A rehabilitation glove for a stiff, paralysed hand needs a closure under the wrist. This part forms the palm side of it. Datum: middle of the wrist, level with the glove's side seams.

- Sewn to the glove's back at the thumb-side seam, 34 mm from the datum. That seam leans out 14.5 degrees toward the hand.
- On the little-finger side it tucks inside a flap, whose inner face is 31.6 mm out and leans 3.5 degrees.
- The wrist's palm side lies 24 mm below the datum.
- The flap carries hook tape 20 mm wide, centred under the wrist at 160 mm girth. The tape must still grip fully at 190 mm.
- A 45 mm wide band, sewn to it at the thumb side, closes over it.
- A thumb strap is sewn to its inside.
- Must open flat, touch skin and survive hand washing.
- 30,000 a year.

The hand cannot be pushed through a sleeve, so the cuff is an open strip, sewn at one side only. It is die-cut flat from 2 mm loop-faced neoprene: the hook tape then grips anywhere on its outside and needs no second tape.

The strip is 45 mm wide, like the band over it. It runs down from the thumb-side seam, turns under the wrist with a 17 mm inner radius, crosses, and rises on the far side to 4 mm below the seam level.

That free end sets the girth range. From the middle of the wrist to its end is about 44 mm along the cloth. On a wrist 30 mm larger, the tape's far edge moves from 10 to 40 mm, so the whole tape still has loop under it, with 4 mm left.

Each side leans out toward the hand to follow the widening wrist.

The model, in CadQuery:

```python
"""Cuff."""

import math
import cadquery as cq

CLOTH = 2  # thickness of the neoprene
BAND_W = 45
BAND_HALF, BAND_TAPER, BAND_SKEW = 33.6, 9, 5.5  # each side leans out toward the knuckles, and both toward the thumb
CUFF_DEEP, CUFF_RADIUS, CUFF_TONGUE = 24, 17, -4
PAST = -8  # each side of a wrap is drawn on past the middle, and trimmed there


def wrap_taper(side):
    """The cuff lies square to the hand."""
    return BAND_TAPER - side * BAND_SKEW


out, floor, corner = BAND_HALF - CLOTH / 2, -CUFF_DEEP - CLOTH / 2, CUFF_RADIUS + CLOTH / 2

strip = cq.Workplane()
for side, wall, top, outermost in [(-1, out, 0, "<X"), (1, out - CLOTH, CUFF_TONGUE, ">X")]:
    lean = math.tan(math.radians(wrap_taper(side)))
    section = cq.Plane(origin=(0, 0, 0), xDir=(side, -lean, 0), normal=(-lean, -side, 0))
    half = cq.Workplane().box(2 * BAND_HALF, BAND_W, 4 * CUFF_DEEP).translate((side * BAND_HALF, 0, 0))

    # the space within the middle of the cloth
    core = (
        cq.Workplane(section)
        .moveTo(PAST, top)
        .lineTo(PAST, floor)
        .lineTo(wall - corner, floor)
        .tangentArcPoint((wall, floor + corner), relative=False)
        .lineTo(wall, top)
        .close()
        .extrude(BAND_W, both=True)
        .intersect(half)
    )

    # floor, corner and wall, thickened to both sides
    for face in core.faces(f"<Z or %CYLINDER or {outermost}").vals():
        for thick in (CLOTH / 2, -CLOTH / 2):
            strip = strip.union(cq.Workplane(obj=face.thicken(thick)))

result = strip
```
